- Seals a flat connector plate against the rear of a robot's cast base, to keep coolant mist and dust out of the joint.
- Datum: centre of the plate.
- Plate: 266 × 104 mm, corners of radius 8, flat and stiff.
- Base: milled face with a window of 226 × 64 mm, corners of radius 10, on the same centre. Cable sockets fill much of the window, so it must stay clear.
- Six M6 screws pull the plate on, at x = −122, 0 and 122, y = ±42.
- Static joint, opened only for repairs. 0 to 40 °C, traces of oil and grease.
- 60 a year.

Oil rules out natural rubber, so this is NBR, die-cut from sheet. Sheet needs only a simple knife; a moulded profile would need a mould for 60 pieces.

It follows the plate's outline and the base's window, which leaves a band 20 mm wide all round. The six 6.6 mm holes lie within that band, with 6.7 mm of rubber on either side of each along the long edges, so the seal runs unbroken inside the screws.

The sheet is 1 mm thick and meant to be squeezed to 0.85 mm. That 15% takes up the milling marks. Solid rubber keeps its volume, so a band free to slide would spread to 20 / 0.85 = 23.5 mm, which is 1.8 mm into the window at most. The nearest part there, the earth screw's nut on the back of the plate, stands 4 mm from the window's edge, so the rubber stays clear of it.

The part in build123d (millimetres):

```python
"""Connector gasket."""

from typing import NamedTuple
from build123d import *

class Bolts(NamedTuple):
    """Socket screws, class 12.9, set with sealing thread locker: thread, length, what they clamp; then pitch circle, count and first angle, or a grid, or single places."""

    d: int
    length: int
    grip: float
    circle: float = 0
    count: int = 1
    start: float = 0
    grid: tuple = ()
    at: tuple = ()
    washer: tuple = (0, 0, 0)  # outside, bore, thickness

    @property
    def depth(self):
        return round(self.length - self.grip - self.washer[2] + 4 * PITCH[self.d])

    @property
    def counterbore(self):
        return max(SPOT[self.d], self.washer[0] + 2)

    def spots(self):
        if self.at:
            return Locations(*self.at)
        return GridLocations(*self.grid) if self.grid else PolarLocations(self.circle / 2, self.count, self.start)


GASKET_SHEET, GASKET = 1, 0.85  # as cut and as squeezed
PITCH = {3: 0.5, 4: 0.7, 5: 0.8, 6: 1, 8: 1.25, 10: 1.5, 12: 1.75, 16: 2}
CLEAR = {3: 3.4, 4: 4.5, 5: 5.5, 6: 6.6, 8: 9, 10: 11, 12: 13.5, 16: 17.5}  # ISO 273, medium
SPOT = {4: 8, 5: 10, 6: 11, 8: 15, 10: 18, 12: 20, 16: 26}  # counterbores, DIN 974
BOX_WINDOW = (226, 64)
PANEL = (266, 104)
PANEL_THICK = 6
PANEL_BOLTS = Bolts(6, 16, PANEL_THICK + GASKET, grid=(122, 84, 3, 2))


def cut_outs(bolts):
    """Clearance holes in the current sketch."""
    with bolts.spots():
        Circle(CLEAR[bolts.d] / 2, mode=Mode.SUBTRACT)


with BuildPart() as gasket:
    with BuildSketch():
        RectangleRounded(*PANEL, 8)
        RectangleRounded(*BOX_WINDOW, 10, mode=Mode.SUBTRACT)
        cut_outs(PANEL_BOLTS)
    extrude(amount=GASKET_SHEET)

result = gasket.part
```
